Each rotor motor of a spraying drone sits on the end of a carbon arm tube. Two identical pieces, one above the tube and one below, hold it there. Design that piece.

Datum: where the motor's axis crosses the tube's. x runs outward along the tube.

- Tube: 50 mm outside, ending at x = 30.
- Motor foot: flat, 34 mm above the datum. In its middle the shaft's end screw, 10.5 mm across, turns and hangs 2.9 mm below the foot.
- Four M5 motor screws at x = ±22, y = ±31.5 come from below. Each runs in a metal sleeve of 8 mm, 68 mm long, which carries its preload. The sleeve's head, 14 mm across, bears on the lower piece from below.
- An M5 bolt crosses the tube horizontally at x = −34.
- Loads: 314 N of thrust upward and 18 N m about the motor's axis.
- Vibration, spray and sun.

160,000 pieces a year.

At 160,000 a year, with one shape for top and bottom, a single injection mould for PA6-GF30 pays. The piece is a half shell 3 mm thick over the tube, 72 mm long and 76 mm wide. The length spreads the 18 N m along the tube.

Ribs 3.6 mm wide join the four screw bosses in a frame and rise to the motor's foot, so the height is reached without a solid block. The bosses' bores for the sleeves taper from 8.8 mm at the parting face to 8.1 mm. The sleeves carry the screws' preload, so creep in the nylon cannot slacken the screws.

The parting face stops 0.12 mm short of the tube's middle. Two pieces therefore meet the tube before they meet each other. Each piece's top is 34.15 mm above the tube's middle. At 34 mm the pair would stand 2 × 34 = 68 mm high, just the sleeves' length: the sleeves would stop the screws before the nylon is squeezed, and the motor could rock on the tube. At 2 × 34.15 = 68.3 mm the screws draw the pair in by 0.3 mm: 0.24 mm until the halves meet, and 0.06 mm in the nylon. The sleeves then hold the motor's foot at 68 / 2 = 34 mm above the datum.

The cross bolt's hole lies in the parting plane, half in each piece, so it needs no slide. Everything else opens upward or downward with draft.

CAD program (CadQuery, mm):

```python
"""Motor mount."""

import cadquery as cq

DRAFT = 1  # degrees, on mouldings
CLEAR = {3: 3.4, 4: 4.5, 5: 5.5, 6: 6.6}  # ISO 273 medium
TUBE_D = 50
TUBE_PAST = 30
CROSS_BOLT_X = -34
MOUNT_H, MOUNT_GAP, MOUNT_BACK, MOUNT_HALF = 34.15, 0.12, -42, 38  # a pair is 0.3 higher than its sleeves, so that the screws squeeze it; the gap lets the halves meet the tube before each other
MOTOR_BOLTS = [(x, y) for x in (-22, 22) for y in (-31.5, 31.5)]
MOUNT_SLEEVE = 8


def mount_room():
    tube = cq.Workplane("YZ").circle(TUBE_D / 2).extrude(75, both=True)
    bolt = cq.Workplane("XZ").center(CROSS_BOLT_X, 0).circle(CLEAR[5] / 2).extrude(75, both=True)
    return tube.union(bolt)


def make_motor_mount():
    """Two of these, face to face, clamp the tube."""
    x, y = MOTOR_BOLTS[-1]
    length = TUBE_PAST - MOUNT_BACK
    middle = (TUBE_PAST + MOUNT_BACK) / 2

    saddle = cq.Workplane("YZ", origin=(MOUNT_BACK, 0, 0)).circle(TUBE_D / 2 + 3).extrude(length)
    flange = cq.Workplane("XY", origin=(middle, 0, 0)).rect(length + 2, 80).extrude(5)
    envelope = (
        cq.Workplane("XY", origin=(middle, 0, MOUNT_GAP))
        .placeSketch(cq.Sketch().rect(length, 2 * MOUNT_HALF).vertices().fillet(4))
        .extrude(MOUNT_H - MOUNT_GAP, taper=DRAFT)
    )
    mount = saddle.union(flange).intersect(envelope)

    base = cq.Workplane("XY", origin=(0, 0, 2))
    ribs_along_y = base.pushPoints([(-x, 0), (x, 0)]).rect(3.6, 2 * y).extrude(MOUNT_H - 2, taper=0.7)
    ribs_along_x = base.pushPoints([(0, -y), (0, y)]).rect(2 * x, 3.6).extrude(MOUNT_H - 2, taper=0.7)
    bosses = base.pushPoints(MOTOR_BOLTS).circle(12.7 / 2).extrude(MOUNT_H - 2, taper=0.7)
    mount = mount.union(ribs_along_y).union(ribs_along_x).union(bosses)

    sleeves = (
        cq.Workplane("XY", origin=(0, 0, MOUNT_GAP))
        .pushPoints(MOTOR_BOLTS)
        .circle((MOUNT_SLEEVE + 0.8) / 2)
        .extrude(MOUNT_H - MOUNT_GAP, taper=0.6)
    )
    return mount.cut(mount_room()).cut(sleeves)


result = make_motor_mount()
```
